This part closes the top of a drone's washing module, between a tub-shaped housing and a rubber neck. From the neck's axis, with y forward and heights above the housing's rim, the rim is 136 mm wide from y -83 to 83, with 20 mm corners and a 2 mm wall that leans inward below, most at the back, by 6 mm in 80; the neck, 100 mm inside with a 7.5 mm cuff held by a band, ends at height 10, and two upright plates, x 14 to 20 on each side, pass through from y -20 to 30 with 3.5 mm fillets at their shoulders, which lie at height 8 and have M3 threads at y -29 and 39. A 26 mm valve coil passes at y -4, cables pass at x -33, y 2, and a 22 mm wide lance arm swings through the front from y 54. It carries only the neck, in spray; 120 a year.

The plates carry the module, so this is a light cover with many openings. Sintered PA12 gives all of them in one piece without a mould. The wall is 2 mm, and 1.5 mm at the rear bend, which is enough for a cover. A 100 mm spigot, 7.5 mm high and bevelled at its rim, takes the neck's cuff. Below, a lip reaches 3 mm into the housing and centres it. With 0.3 mm of play at the rim, the housing's lean would leave only 0.08 mm at the lip's foot at the back, and 0.03 mm at the rear corners, where the sides lean in too: too little for sintered nylon. So the lip's outer face stands 0.25 mm further in, which gives 0.55 mm of play at the rim, 0.33 mm at the foot at the back and 0.28 mm at those corners. The lip is 1.05 mm thick, enough to centre the housing. The slots for the plates are 6.6 mm wide and 58 mm long, 4 mm longer at each end than the plates, to clear their fillets. The coil gets a 28 × 27 mm window and the cables an 18 × 36 mm one. Four 3.4 mm holes take screws into the plates' shoulders. The front slot is 24 mm wide, 1 mm clear of the lance arm on each side, and it stays open to spray.

The part in build123d (millimetres):

```python
"""Module lid. x is starboard and y forward from the neck's axis; z is up, and the housing's rim lies at z -139."""

import math
from build123d import *

CUT = Mode.SUBTRACT
UP = (0, 0, 1)
SIDES = (1, -1)


def both(*spots):
    """Each spot on the starboard side and its twin on the port side."""
    return [(side * s[0], *s[1:]) for s in spots for side in SIDES]


WALL = 2
PRINT_FIT = 0.3
LIP_LEAN = 0.25  # more play for the lip, because the housing's wall leans inward below the rim
M3_FREE = 3.4
NECK_END = -129
NECK_R = 50
CUFF = 7.5
LID_SEAM = -139
MODULE_LID_ROWS = [(LID_SEAM, 68, -83, 83, 20), (-133, 67, -79, 82, 20), (NECK_END, 62, -66, 78, 18)]
CHEEK_X = 14
CHEEK_T = 6
CHEEK_LID_SCREWS = (-29, 39)
PIVOT_Y = 54
ROCKER_W = 22
CARTRIDGE_Y = -4


def outline(corners, r=0):
    """A face through corners (x, y) or (x, y, radius)."""
    arcs = []
    for before, here, after in zip([corners[-1], *corners], corners, [*corners[1:], corners[0]]):
        p, radius = Vector(*here[:2]), here[2] if len(here) > 2 else r
        a, b = (Vector(*before[:2]) - p).normalized(), (Vector(*after[:2]) - p).normalized()
        half = math.radians(a.get_angle(b)) / 2
        arcs.append([p + a * (radius / math.tan(half)), p + (a + b).normalized() * (radius / math.sin(half) - radius), p + b * (radius / math.tan(half))] if radius else [p])
    edges = []
    for arc, following in zip(arcs, [*arcs[1:], arcs[0]]):
        if len(arc) > 1:
            edges.append(Edge.make_three_point_arc(*arc))
        if (following[0] - arc[-1]).length > 1e-6:
            edges.append(Edge.make_line(arc[-1], following[0]))
    return Face(Wire(edges))


def box_corners(x0, x1, y0, y1):
    return [(x0, y0), (x1, y0), (x1, y1), (x0, y1)]


def prism(corners, z0, z1, r=0, mode=Mode.ADD, on=Plane.XY):
    extrude(on.offset(z0) * outline(corners, r), amount=z1 - z0, dir=on.z_dir, mode=mode)


def slab(x0, x1, y0, y1, z0, z1, r=0, mode=Mode.ADD, on=Plane.XY):
    prism(box_corners(x0, x1, y0, y1), z0, z1, r, mode, on)


def pads(spots, w, l, z0, z1, r=0, mode=Mode.ADD, on=Plane.XY):
    """A pattern of rectangular bosses or pockets."""
    extrude([on.offset(z0) * outline(box_corners(x - w / 2, x + w / 2, y - l / 2, y + l / 2), r) for x, y in spots], amount=z1 - z0, dir=on.z_dir, mode=mode)


def bosses(spots, d, z0, z1, mode=Mode.ADD, on=Plane.XY):
    """A pattern of round bosses."""
    extrude([on.offset(z0) * (Pos(x, y) * Face(Wire.make_circle(d / 2))) for x, y in spots], amount=z1 - z0, dir=on.z_dir, mode=mode)


def holes(spots, d, z0, z1, on=Plane.XY):
    bosses(spots, d, z0, z1, CUT, on)


def turned(profile, mode=Mode.ADD, on=Plane.XY):
    """Revolves corners (radius, height) about the normal of the plane."""
    revolve(on * (Plane.XZ * outline(profile)), Axis(on.origin, on.z_dir), mode=mode)


def skin(rows, inset=0, mode=Mode.ADD):
    """Lofts rounded sections (height, half width, aft end, front end, radius)."""
    loft([Plane.XY.offset(z) * outline(box_corners(inset - x, x - inset, aft + inset, front - inset), r - inset) for z, x, aft, front, r in rows], ruled=True, mode=mode)


def rim(row, outer, inner, z0, z1):
    """A band that follows a rounded section, from outer to inner inside it."""
    _, x, aft, front, r = row
    edge, opening = (outline(box_corners(by - x, x - by, aft + by, front - by), r - by) for by in (outer, inner))
    extrude(Plane.XY.offset(z0) * Face(edge.outer_wire(), [opening.outer_wire()]), amount=z1 - z0, dir=UP)


CHEEK_MID = CHEEK_X + CHEEK_T / 2
MODULE_LID_SCREWS = both(*[(CHEEK_MID, y) for y in CHEEK_LID_SCREWS])
LID_UNDER = NECK_END - WALL

gap, lip = ROCKER_W / 2 + 1, LID_SEAM - 3
with BuildPart() as lid:
    skin(MODULE_LID_ROWS)
    skin([MODULE_LID_ROWS[0], (-134, 67, -79, 82, 20), (LID_UNDER, 63, -67, 79, 18)], WALL, CUT)
    turned([(NECK_R - WALL, NECK_END), (NECK_R, NECK_END), (NECK_R, NECK_END + CUFF - 1), (NECK_R - 0.6, NECK_END + CUFF), (NECK_R - WALL, NECK_END + CUFF)])
    rim(MODULE_LID_ROWS[0], 1.2, 3.6, LID_SEAM, LID_SEAM + 1.4)
    rim(MODULE_LID_ROWS[0], WALL + PRINT_FIT + LIP_LEAN, 3.6, lip, LID_SEAM)  # a lip centres the housing
    pads([(0, CARTRIDGE_Y)], 2 * CHEEK_X, 27, LID_UNDER, NECK_END, mode=CUT)  # for the valve's coil
    pads(both((CHEEK_MID, 5)), CHEEK_T + 0.6, 58, LID_UNDER, NECK_END, mode=CUT)
    slab(-42, -24, -16, 20, LID_UNDER, NECK_END, 5, CUT)  # cable way
    slab(-gap, gap, PIVOT_Y, 90, lip, NECK_END, 1, CUT)
    holes(MODULE_LID_SCREWS, M3_FREE, LID_UNDER, NECK_END)

result = lid.part
```
